The operator's laptop, 226 mm wide, 325 mm long, 20 mm thick and 1.5 kg, rides lengthwise on this part inside an indoor robot, on a thin rubber mat. Two side boards 184 mm long stand 280 mm apart, with facing grooves 15.2 mm wide and 4 mm deep; 4 mm wood screws come through them at 55 mm ahead of and behind the part's centre. A hook-and-loop strap, 25 mm wide and 1.2 mm thick, has to pass right round laptop and part. Behind, a clamp that takes the pull of a cable bundle is held to the rear edge by two 2.9 mm tapping screws, 99 and 110 mm to one side of the centre. One a year, dry rooms, jolts from door sills.

A groove 15.2 mm wide asks for a 15 mm board, and I use plywood, because every fixing is a screw into an edge. The board is 288 mm wide, the 280 mm gap plus 4 mm in each groove. The grooves carry the weight, and the wood screws only keep the side boards from spreading. Their pilots are 2.8 mm wide and 30 mm deep in the middle of the edge, with 6 mm of wood above and below, so that the edge doesn't split.

The laptop overhangs front and rear, but its middle stays on the board, so 184 mm of length is enough. Two slots 6 mm wide let the strap through. Their inner sides lie 113 mm from the centre, exactly at the laptop's edges, so the tight strap also stops it from sliding sideways.

For the cable clamp, two 2 mm pilots go 13 mm into the rear edge. The outline and slots are routed, the edge holes are drilled in a jig, and the board is painted black.

The model, in build123d:

```python
"""Shelf."""

from build123d import *

SHEET = 1.6
PLY = 15
PLATFORM_HALF = 155
PLATFORM_L = 184
HOUSING_DEPTH = 4  # grooves that take the boards' ends
SIDE_SCREW_Y = (-55, 55)
LAPTOP = (226, 325, 20)
CLAMP_SCREW_X = (99, 110)
STRAP_W = 25
UP = (0, 0, 1)
LEFT = (1, 0, 0)
RIGHT = (-1, 0, 0)
ASTERN = (0, 1, 0)


def at(point, z=UP, x=None):
    """A place whose z axis points the given way."""
    return Plane(point, x_dir=x, z_dir=z).location


def drill(d, places, depth=SHEET + 0.1):
    with Locations(*places):
        Hole(d / 2, depth)


WALLS = [(-1, RIGHT), (1, LEFT)]
SHELF_W = 2 * (PLATFORM_HALF - PLY + HOUSING_DEPTH)
PILOT_DEPTH = 30
CLAMP_PILOT_DEPTH = 13
STRAP_SLOT = (STRAP_W + 6, 6)
STRAP_SLOT_X = LAPTOP[0] / 2 + STRAP_SLOT[1] / 2

with BuildPart() as shelf:
    with BuildSketch():
        Rectangle(SHELF_W, PLATFORM_L)
        with GridLocations(2 * STRAP_SLOT_X, 0, 2, 1):
            SlotCenterToCenter(*STRAP_SLOT, rotation=90, mode=Mode.SUBTRACT)
    extrude(amount=PLY)
    drill(2.8, [at((s * SHELF_W / 2, y, PLY / 2), way) for s, way in WALLS for y in SIDE_SCREW_Y], PILOT_DEPTH)
    drill(2, [at((x, PLATFORM_L / 2, PLY / 2), ASTERN) for x in CLAMP_SCREW_X], CLAMP_PILOT_DEPTH)

result = shelf.part
```
